Three fans in the front of a battery tester blow 150 m³/h over four heat sinks that do not line up with them. Left alone, much of the air would pass beside and above the sinks. This part must send it through the fins and share it among all four.

Sizes in mm from the case's centreline and underside:

- Lid: underside 128.5 up. The part hangs from it, and no screw head may stand on top of the lid. Screw collars on the lid's lips leave 419.4 clear between them. The M3 screws that go into them later end only 416 apart; the front pair's axis lies 180 behind the case's front.
- Heat sinks: each 54 wide, from 16 to 109 up, their left faces at x -208, -121, -34 and 53. Their fins run from front to rear, and the part crosses them.
- Circuit boards: tops 16 up, with small parts and solder joints, at up to 200 V. To the right of the last sink lies a low processor board.
- Case walls: 212.5 to each side.

Air enters at up to 40 °C. 480 a year.

What is needed is a curtain with four gaps. It hangs close to live boards, so it is an insulator that resists fire: 2 mm flame-retardant polycarbonate sheet, cut flat and bent hot over a form.

- **Lip:** the top is bent back by 20 mm. Beyond the bend 418 x 16 = 6,688 mm² lie flat against the lid for adhesive tape, which has only a very light part to hold.
- **Width:** 418 mm passes the lid's collars with 0.7 mm at each side. The screws' tips reach 1 mm further in than its edges, so the curtain must hang behind the front pair. The assembly sets its front face 182 mm behind the case's front, only 0.5 mm clear of these screws, which is too little for a part taped on by hand. It must be taped on at 184 mm, which leaves 2.5 mm.
- **Gaps:** three are 57 mm wide, and all four end 110.5 mm up, 1.5 mm clear of the sinks. Little air slips round the fins, and the lid still goes on without touching them. The leftmost sink stands so near the wall that its gap is open at the edge.
- **Closed parts:** three 30 mm webs shut the lanes between the sinks, and a panel 100 mm wide shuts the one over the processor board.
- **Foot:** it ends 6 mm above the boards, clear of solder joints and small parts.

The part in build123d (millimetres):

```python
"""Air baffle. Hangs from the lid and shuts the lanes beside and over the heat sinks, so that the three fans feed all four alike"""

from build123d import *

CASE_T = 1.5
CASE_W, TESTER_H = 428, 130
CASE_IN = CASE_W - 2 * CASE_T
FILM_T = 0.5
BEARER_H = 12
BOARD_T = 2
BOARD_Z = CASE_T + FILM_T + BEARER_H
BOARD_TOP = BOARD_Z + BOARD_T
CHANNEL_XS = tuple(-166 + 87 * k for k in range(4))
SINK_W = 54
SINK_BASE = 10
FIN_ROOT = 3
FIN_TIP = 1.4
FIN_PITCH = 10
CHANNEL_FINS = 10
CHANNEL_SINK_X = 12
SINK_RELIEF = (1.5, 4)
BAFFLE_T = 2
BAFFLE_LIP = 20
BAFFLE_W = CASE_IN - 7
BAFFLE_PLAY = 1.5
BAFFLE_LIFT = 6
Z = Vector(0, 0, 1)
CUT = Mode.SUBTRACT
CENTRE = [(0, 0)]


def outline(*corners):
    """A polygon of (u, v) corners; (u, v, radius) rounds one."""
    with BuildSketch() as sketch:
        Polygon(*[c[:2] for c in corners], align=None)
        for c in corners:
            if len(c) > 2:
                fillet(sketch.vertices().sort_by_distance((*c[:2], 0))[0], c[2])
    return sketch.sketch


def repeated(sketch, points):
    return Sketch([sketch.face().moved(Pos(*p)) for p in points])


def rects(wide, high, points=CENTRE, r=0):
    with BuildSketch() as sketch:
        RectangleRounded(wide, high, r) if r else Rectangle(wide, high)
    return repeated(sketch.sketch, points)


def folded(t, *corners):
    """Section of sheet that lies to the left of the corners; inner radius t, or a corner's third number."""
    points = [Vector(*c[:2]) for c in corners]
    lefts = [Z.cross((b - a).normalized()) for a, b in zip(points, points[1:])]
    near, far = [], []
    for c, p, before, after in zip(corners, points, lefts[:1] + lefts, lefts + lefts[-1:]):
        q = p + (before + after) * (t / (1 + before.dot(after)))
        r, turn = c[2] if len(c) > 2 else t, before.cross(after).Z
        radii = ((), ()) if abs(turn) < 1e-9 else ((r + t,), (r,)) if turn > 0 else ((r,), (r + t,))
        near.append((p.X, p.Y, *radii[0]))
        far.append((q.X, q.Y, *radii[1]))
    return outline(*near, *far[::-1])


def prism(sketch, axis, start, end, mode=Mode.ADD):
    """Extrudes along an axis; the sketch is in (y, z), (x, z) or (x, y)."""
    low, high = sorted((start, end))
    plane = {"x": Plane.YZ.offset(low), "y": Plane.XZ.offset(-high), "z": Plane.XY.offset(low)}[axis]
    extrude(plane * sketch, amount=high - low, dir=plane.z_dir, mode=mode)


def block(x0, x1, y0, y1, z0, z1, mode=Mode.ADD):
    prism(rects(abs(x1 - x0), abs(y1 - y0), [((x0 + x1) / 2, (y0 + y1) / 2)]), "z", z0, z1, mode)


def sink_section(fins):
    """The mounting face is at x = 0; the fins lie level and taper toward -x, the outer two on their inner side only."""
    taper, (back, rise) = (FIN_ROOT - FIN_TIP) / 2, SINK_RELIEF
    corners = [(0, (fins - 1) * FIN_PITCH + FIN_ROOT), (0, rise), (-back, rise), (-back, 0), (-SINK_W, 0)]
    for k in range(fins - 1):
        low, high = k * FIN_PITCH + FIN_ROOT, (k + 1) * FIN_PITCH
        corners += [(-SINK_W, low - taper), (-SINK_BASE, low), (-SINK_BASE, high), (-SINK_W, high + taper)]
    return corners + [(-SINK_W, corners[0][1])]


top, foot, sink_top = TESTER_H - CASE_T, BOARD_TOP + BAFFLE_LIFT, BOARD_TOP + sink_section(CHANNEL_FINS)[0][1]
with BuildPart() as baffle:
    prism(folded(BAFFLE_T, (BAFFLE_LIP, top), (0, top), (0, foot)), "x", -BAFFLE_W / 2, BAFFLE_W / 2)
    for x in CHANNEL_XS:
        block(x + CHANNEL_SINK_X - SINK_W - BAFFLE_PLAY, x + CHANNEL_SINK_X + BAFFLE_PLAY, 0, BAFFLE_T, foot, sink_top + BAFFLE_PLAY, CUT)

result = baffle.part
```
